Inner half of a toy robot's left thigh. Datum: hip axis at the thigh's seam; y back, z up, w inward, mm.

- **Outer half,** at w 0: y −31.5 to 27 at z −55, −28 to 26 at −23, ±17 at 7, ±4.5 at 16. Its screw bosses, 8 across, reach w 16 at z −35.5 and w 6 at z −18.5, y 0.
- **Pelvis:** side face at w 17.8, above z −25. A 4 mm hip shaft comes out of it. Above z 12.8 its belt reaches out to w 9.5, over an arch of radius 19.5 about the hip.
- **Link sleeve:** 6.7 across, at y 14, z −9, ending at w 17.6. It must stop the thigh at ±10° with 172 N.
- **Rocker fork:** 6.06 wide, at z −12, w 24, pushing up to 72 N along y.
- **Knee, z −58:** the boot's boss, 8.4 to 8.7 across, carries 410 N here. The boot leaves 16.4 inward, and its cap beyond that has radius 11.7.
- A plug of 5.8 x 4.5 passes at z 9. The link and leads leave below.

100,000 a year.

Bearing, stop and cover are one injection-moulded ABS shell, 1.8 mm thick, opening along w.

- **Hip:** a notch with its face at w 17.3 clears the pelvis's side by 0.5. The top turns inside the belt's arch: from z 7 up it stays within √(17² + 7²) = 18.4 of the hip, which leaves 1.1, and at 10° the rest stays below the belt. A boss behind it gives the shaft a 4.2 mm bearing.
- **Stride stop:** an arc slot 6.9 wide lets the sleeve swing 10° each way, and its ends take the load: 172 / (1.8 x 6.7) = 14 MPa.
- **Rocker pin:** a 6 mm pin stands 8.2 mm out of the notch and is cored 2.6, so it does not sink. With 72 N acting 6.7 mm out, its root sees about 24 MPa. The root is rounded.
- **Knee:** the tongue is 16 wide, with a hole of 8.9 for the tapered boss. 410 N on its 1.8 mm wall is about 26 MPa.
- **Closing:** two posts meet the outer half's bosses, so no screw shows on this side.

A 7.5 x 5.5 window passes the plug, and the bottom is open for link and leads.

The part in CadQuery (millimetres):

```python
"""Left thigh inner. X is the brief's y, and Y is the height above the floor, with the hip axis at 173. It is drawn with w along Z and mirrored at the end, so inward is then -Z."""

import math
import cadquery as cq

WALL = 1.8
SKIN_DRAFT = 1.5
DRAFT = 1.0
RIB_DRAFT = 0.6
SHUT_DRAFT = 4  # at the open bottom, where the cavity shuts on the core
CORNER_R, ROOT_R = 0.9, 0.5  # inside corners: between walls, and at the roots of bosses and ribs
ROOT = -1.5  # skins begin this far beyond the parting
TOP = 50  # above every shell
GAP = 0.2  # between mouldings that nest or run
PILOT_D = 2.08
POST_D, SPIGOT = 5.2, 1.0
WELL_BOSS_D = 8
HIP_Z, KNEE_Z, STRIDE = 173, 115, 10
LEG_X = 50
HIP, KNEE = (0, HIP_Z), (0, KNEE_Z)
LINK_BACK, LINK_DOWN = 14, 9  # the levelling link, from hip and knee
LINK_TOP = (LINK_BACK, HIP_Z - LINK_DOWN)
LINK_SLEEVE_D = 6.8
HIP_SHAFT_D = 4
ROCKER_Z = 161
ROCKER_PIN_D = 6
ROCKER_PIN_BORE = 2.6
ROCKER_PIN_X = 24.5
HIP_WIRES = (0, 182)
PLUG_WINDOW = (7.5, 5.5)
THIGH_INNER = ((118, -31.5, 27, 29, 3, 3), (132, -31, 27, 29, 3, 3), (150, -28, 26, 28, 3, 3), (168, -23.5, 23.5, 26, 3, 3), (180, -17, 17, 23, 3, 3), (186, -11, 11, 21, 3, 3), (189, -4.5, 4.5, 19, 3, 3))
NOTCH_Z, NOTCH_W, LEAD_IN = 147.5, 17.3, 0.8  # the notch clears the pelvis
KNEE_R = 11.5
KNEE_W = 16
TONGUE = [(-24.5, 120), (-22.5, 107, 2), (5, 105, 4), (9.5, 120)]
THIGH_MOUTH = [(-22.8, 122), (-20.5, 100), (21, 100), (21, 122)]  # for the link and the wires
THIGH_SCREWS = [(0, 137.5, 16), (0, 154.5, 6)]  # X, Y, and the w that the outer half's boss reaches


def tan(degrees):
    return math.tan(math.radians(degrees))


def polar(radius, degrees, about=(0, 0)):
    return about[0] + radius * math.cos(math.radians(degrees)), about[1] + radius * math.sin(math.radians(degrees))


def running(steps):
    """The running total of the steps, from 0."""
    totals = [0]
    for step in steps:
        totals.append(totals[-1] + step)
    return totals


def count_to(values, limit):
    """How many of the values don't exceed the limit."""
    return sum(value <= limit for value in values)


def oblong(u0, u1, v0, v1, *radius):
    return [(u0, v0, *radius), (u1, v0, *radius), (u1, v1, *radius), (u0, v1, *radius)]


def grown(points, by):
    """The convex outline (u, v, corner radius), anticlockwise, moved outward."""
    out = []
    for before, p, after in zip([points[-1], *points], points, [*points[1:], points[0]]):
        a = (cq.Vector(*p[:2]) - cq.Vector(*before[:2])).normalized()
        b = (cq.Vector(*after[:2]) - cq.Vector(*p[:2])).normalized()
        moved = cq.Vector(*p[:2]) + cq.Vector(a.y + b.y, -a.x - b.x) * (by / (1 + a.dot(b)))
        out.append((moved.x, moved.y, *(radius + by for radius in p[2:])))
    return out


def outline(points):
    sketch = cq.Sketch().polygon([p[:2] for p in [*points, points[0]]])
    for p in points:
        if len(p) > 2:
            sketch = sketch.reset().vertices(cq.selectors.NearestToPointSelector((p[0], p[1], 0))).fillet(p[2])
    return sketch.reset()


def tower(points, low, high, lean=DRAFT, true_at=0):
    """A drafted prism along w, true to its outline at one level. It narrows upward, or widens if it leans the other way."""
    wide, narrow = (low, high) if lean > 0 else (high, low)
    profile = outline(grown(points, (true_at - wide) * tan(lean)))
    return cq.Workplane("XY", origin=(0, 0, wide)).placeSketch(profile).extrude(narrow - wide, taper=abs(lean))


def pit(points, floor):
    """What is cut from outside down to that level."""
    return tower(points, floor, TOP, -DRAFT, floor)


def cone(at, d, low, high, draft=0.0):
    """A round feature along w, d across at its low end."""
    foot, up = cq.Vector(*at, low), cq.Vector(0, 0, 1)
    if draft:
        return cq.Workplane(obj=cq.Solid.makeCone(d / 2, d / 2 - (high - low) * tan(draft), high - low, foot, up))
    return cq.Workplane(obj=cq.Solid.makeCylinder(d / 2, high - low, foot, up))


def post(at, low):
    """A boss that stands inside a shell, from that level up to its wall. Its bore narrows with the draft."""
    return cone(at, POST_D, low, TOP, -RIB_DRAFT).cut(cone(at, PILOT_D, low - 0.1, TOP + 1, RIB_DRAFT))


def on_flank(edge, at, d):
    """Whether a round boss, d across at its tip, meets a curved wall at this edge."""
    points = [edge.positionAt(t) for t in (0, 0.4, 1)]
    return edge.geomType() != "LINE" and all(0.02 < math.dist((p.x, p.y), at) - d / 2 < 0.7 for p in points)


def section(v, u0, u1, height, n0, n1, base, lean, shear):
    """Half a superellipse on its chord: n is 2 for an ellipse and 4 for a full shape, toward u0 and toward u1."""
    middle, half, rise = (u0 + u1) / 2, (u1 - u0) / 2, height - base
    lean, fine = min(lean * rise, 0.6 * half), []
    for k in range(401):
        turn, n = k * math.pi / 400, n1 if k < 200 else n0
        up = math.sin(turn) ** (2 / n) if 0 < k < 400 else 0
        fine.append((middle + (half - lean * up) * math.copysign(abs(math.cos(turn)) ** (2 / n), math.cos(turn)), v + shear * (base + rise * up), base + rise * up))
    run = running(map(math.dist, fine, fine[1:]))
    points = [cq.Vector(*fine[0])]
    for k in range(1, 12):
        s = run[-1] * k / 12
        i = count_to(run, s) - 1
        a, b = cq.Vector(*fine[i]), cq.Vector(*fine[i + 1])
        points.append(a + (b - a) * ((s - run[i]) / (run[i + 1] - run[i])))
    points.append(cq.Vector(*fine[-1]))
    ways = [cq.Vector(-lean, way * rise * shear, way * rise).normalized() * (run[-1] / 12) for way in (1, -1)]
    arch = cq.Edge.makeSpline(points, tangents=ways, parameters=list(range(13)), scale=False)
    return cq.Wire.assembleEdges([arch, cq.Edge.makeLine(points[-1], points[0])])


def row_at(rows, v):
    """The row at v, on curves that pass through the given rows and don't overshoot them."""
    v = min(max(v, rows[0][0]), rows[-1][0])
    k = min(count_to([r[0] for r in rows], v), len(rows) - 1)
    rate = lambda i, c: (rows[i][c] - rows[i - 1][c]) / (rows[i][0] - rows[i - 1][0])
    blend = lambda p, q: 2 * p * q / (p + q) if p * q > 0 else 0
    slope = lambda i, c: rate(max(i, 1), c) if i in (0, len(rows) - 1) else blend(rate(i, c), rate(i + 1, c))
    h = rows[k][0] - rows[k - 1][0]
    t = (v - rows[k - 1][0]) / h
    return [(1 + 2 * t) * (1 - t) ** 2 * rows[k - 1][c] + t * (1 - t) ** 2 * h * slope(k - 1, c) + t * t * (3 - 2 * t) * rows[k][c] + t * t * (t - 1) * h * slope(k, c) for c in range(1, len(rows[0]))]


def hull(rows, inset=0.0):
    """Half a smooth body through rows (v, u0, u1, height, n0, n1), moved in by inset."""
    first, last = rows[0][0] + inset, rows[-1][0] - inset
    rolled = [polar(inset, 90 + 7.5 * k) for k in range(-12, 13)]

    def row(v):
        near, own = [(row_at(rows, v + along), across) for along, across in rolled], row_at(rows, v)
        pick = min if inset > 0 else max
        return [v, -pick(-r[0] - d for r, d in near), pick(r[1] - d for r, d in near), pick(r[2] - d for r, d in near), own[3], own[4], ROOT]

    fine = [row(first + (last - first) * k / 150) for k in range(151)]
    run = running(math.hypot(b[0] - a[0], max(abs(q - p) for p, q in zip(a[1:4], b[1:4]))) for a, b in zip(fine, fine[1:]))
    count, laid = min(max(round(run[-1] / 6), 7), 20), []
    for s in (run[-1] * k / count for k in range(count + 1)):
        i = min(count_to(run, s), 150)
        laid.append(row(fine[i - 1][0] + (fine[i][0] - fine[i - 1][0]) * (s - run[i - 1]) / (run[i] - run[i - 1])))
    wires = []
    for r, a, b in zip(laid, [laid[0], *laid], [*laid[1:], laid[-1]]):
        steep = min(math.hypot(1, max(abs(b[1] - a[1]), abs(b[2] - a[2])) / (b[0] - a[0])), 4)
        wires.append(section(*r, tan(SKIN_DRAFT) * steep, tan(DRAFT) * (1 - 2 * (r[0] - first) / (last - first))))
    return cq.Workplane(obj=cq.Solid.makeLoft(wires))


def arc_slot(centre, at, swing, d, low, high):
    """The room that a pin needs while it swings to and fro about the centre."""
    radius, angle = math.dist(centre, at), math.degrees(math.atan2(at[1] - centre[1], at[0] - centre[0]))
    start, end = angle - swing, angle + swing
    inner, outer = radius - d / 2, radius + d / 2
    return (
        cq.Workplane("XY", origin=(0, 0, low))
        .moveTo(*polar(outer, start, centre))
        .threePointArc(polar(outer, angle, centre), polar(outer, end, centre))
        .threePointArc(polar(d / 2, end + 90, polar(radius, end, centre)), polar(inner, end, centre))
        .threePointArc(polar(inner, angle, centre), polar(inner, start, centre))
        .threePointArc(polar(d / 2, start - 90, polar(radius, start, centre)), polar(outer, start, centre))
        .close()
        .extrude(high - low)
    )


def thigh_skin():
    skin = hull(THIGH_INNER).union(tower(TONGUE, ROOT, KNEE_W))
    # where the tongue leaves the end of the hull
    end = THIGH_INNER[0][0]
    skin = skin.edges().filter(lambda e: abs(e.Center().y - end) < 0.5 and e.Center().z > 0 and e.BoundingBox().zmax < KNEE_W + 0.5).fillet(ROOT_R)
    skin = skin.cut(cone(KNEE, 2 * KNEE_R + 1.6, KNEE_W, TOP, -DRAFT).faces("<Z").edges().fillet(ROOT_R))  # room for the boot's knee cap
    skin = skin.cut(cone(KNEE, WELL_BOSS_D + 0.9, 2 * ROOT, TOP))  # knee bearing
    skin = skin.cut(pit(oblong(-40, 40, NOTCH_Z, 200), NOTCH_W).faces("<Z").edges().fillet(CORNER_R))
    skin = skin.union(cone((0, ROCKER_Z), ROCKER_PIN_D, NOTCH_W - 1, LEG_X - ROCKER_PIN_X, RIB_DRAFT))  # works the rocker
    pin_root = cq.selectors.BoxSelector((-4, ROCKER_Z - 4, NOTCH_W - 0.3), (4, ROCKER_Z + 4, NOTCH_W + 0.3), boundingbox=True)
    skin = skin.edges(pin_root).fillet(ROOT_R)
    skin = skin.cut(arc_slot(HIP, LINK_TOP, STRIDE, LINK_SLEEVE_D + 0.1, NOTCH_W - 3, TOP))  # holds the link's sleeve; its ends stop the stride
    window = oblong(*(side * size / 2 for size in PLUG_WINDOW for side in (-1, 1)), 1)
    skin = skin.cut(pit(window, NOTCH_W - 3).translate((*HIP_WIRES, 0)))
    skin = skin.cut(cone(HIP, HIP_SHAFT_D + GAP, NOTCH_W - LEAD_IN, NOTCH_W + 1, -45))
    return skin.cut(cone(HIP, HIP_SHAFT_D + GAP, NOTCH_W - 8, TOP, -RIB_DRAFT))


def thigh_room():
    room = hull(THIGH_INNER, WALL)
    room = room.faces("<Y").edges(">Z").fillet(CORNER_R)

    # the notch's floor and wall, and their edges with the hull
    floor = NOTCH_W - WALL
    room = room.cut(pit(oblong(-40, 40, NOTCH_Z - WALL, 200), floor).faces("<Z").edges().fillet(CORNER_R + WALL))

    def round_notch(edge):
        across = edge.geomType() == "LINE" and edge.Center().y < NOTCH_Z + 5
        return edge.BoundingBox().zmin > floor - 0.2 and edge.Center().y > NOTCH_Z - WALL - 1 and not across

    room = room.edges().filter(round_notch).fillet(CORNER_R)

    # the knee cap's wall, and its edges with the hull
    knee_d, knee_floor = 2 * (KNEE_R + WALL) + 1.6, KNEE_W - WALL
    room = room.cut(cone(KNEE, knee_d, knee_floor, TOP, -DRAFT))

    def round_knee(edge):
        points = [edge.positionAt(t) for t in (0, 0.5, 1)]
        return edge.Center().z > KNEE_W and all(abs(math.dist((p.x, p.y), KNEE) - knee_d / 2 - (p.z - knee_floor) * tan(DRAFT)) < 0.02 for p in points)

    room = room.edges().filter(round_knee).fillet(ROOT_R)

    room = room.union(tower(THIGH_MOUTH, ROOT, knee_floor, SHUT_DRAFT).faces(">Z").edges().fillet(ROOT_R))
    room = room.union(cq.Workplane("XY").box(800, 800, 80).translate((0, 0, -40)))  # all beyond the parting
    for u, v, w in THIGH_SCREWS:
        room = room.cut(post((u, v), w - SPIGOT))
    room = room.cut(cone(HIP, HIP_SHAFT_D + 3, NOTCH_W - 7, TOP, -RIB_DRAFT))  # hip bearing
    bosses = [*((joint[:2], POST_D) for joint in THIGH_SCREWS), (HIP, HIP_SHAFT_D + 3)]
    room = room.edges().filter(lambda e: any(on_flank(e, at, d) for at, d in bosses)).fillet(ROOT_R)
    return room.union(cone((0, ROCKER_Z), ROCKER_PIN_BORE, NOTCH_W - WALL - 1, LEG_X - ROCKER_PIN_X - WALL, RIB_DRAFT))  # cores the rocker's pin


skin = thigh_skin()
room = thigh_room()

result = skin.cut(room).mirror("XY")
```
